- Top cover of a steered drive frame, on which a loop of motor cables lies and is clamped.
- Datum: swivel axis; x across, y ahead, z up from the wheel axle.
- Frame side plates have inner faces at x = ±77 and top edges at z = 55.
- A fixed sleeve, 66 mm in diameter, stands on the swivel axis. The frame turns about it, rises until the sleeve reaches down to z = 32, and rocks 3° each way about the y axis through z = 0.
- The cable bundle crosses at y = 50 in a P-clip with one M5 screw, 14.5 mm ahead of the bundle.
- Motor mountings reach up to z = 48; motor sockets stand higher from 105 mm ahead and behind.
- Make 300 a year.

When the frame rises, its cover slides up round the sleeve, so the middle hole is what matters. Rocking 3° moves the cover's top sideways by 55 × sin 3° = 2.9 mm. A 76 mm hole leaves 5 mm round the 66 mm sleeve, so about 2 mm remains at full tilt.

The plate is 4 mm S235, laser-cut, 154 mm wide to fit between the side plates. Welded flush with their top edges, it ties them together and gives the cables a smooth bed. Its underside is at z = 51, 3 mm above the motor mountings. It is 144 mm long, which carries the clip's screw at y = 64.5 and stops well short of the motor sockets.

The clip's hole is tapped M5 in the plate, five turns in 4 mm, enough for a cable clip and with no nut to reach underneath. It is powder coated with the frame.

The part in FreeCAD (millimetres):

```python
"""Clip plate. Its top face is at z = 0 here, which is 55 above the wheel axle."""

import FreeCAD as App
import Part
from FreeCAD import Vector

FRAME_IN = 77
CLIP_PLATE_T, CLIP_PLATE_HALF, CLIP_PLATE_HOLE = 4, 72, 76
CLIP_AT = (0, 50)
CLIP_EYE = 14.5


def holes(points, d):
    """Round holes through the plate."""
    return [Part.makeCylinder(d / 2, CLIP_PLATE_T + 2, Vector(x, y, -CLIP_PLATE_T - 1))
            for x, y in points]


# the cable loop lies over it
plate = Part.makeBox(2 * FRAME_IN, 2 * CLIP_PLATE_HALF, CLIP_PLATE_T,
                     Vector(-FRAME_IN, -CLIP_PLATE_HALF, -CLIP_PLATE_T))
plate = plate.cut(holes([(0, 0)], CLIP_PLATE_HOLE))
plate = plate.cut(holes([(CLIP_AT[0], CLIP_AT[1] + CLIP_EYE)], 5))

result = plate
Part.show(result)
```
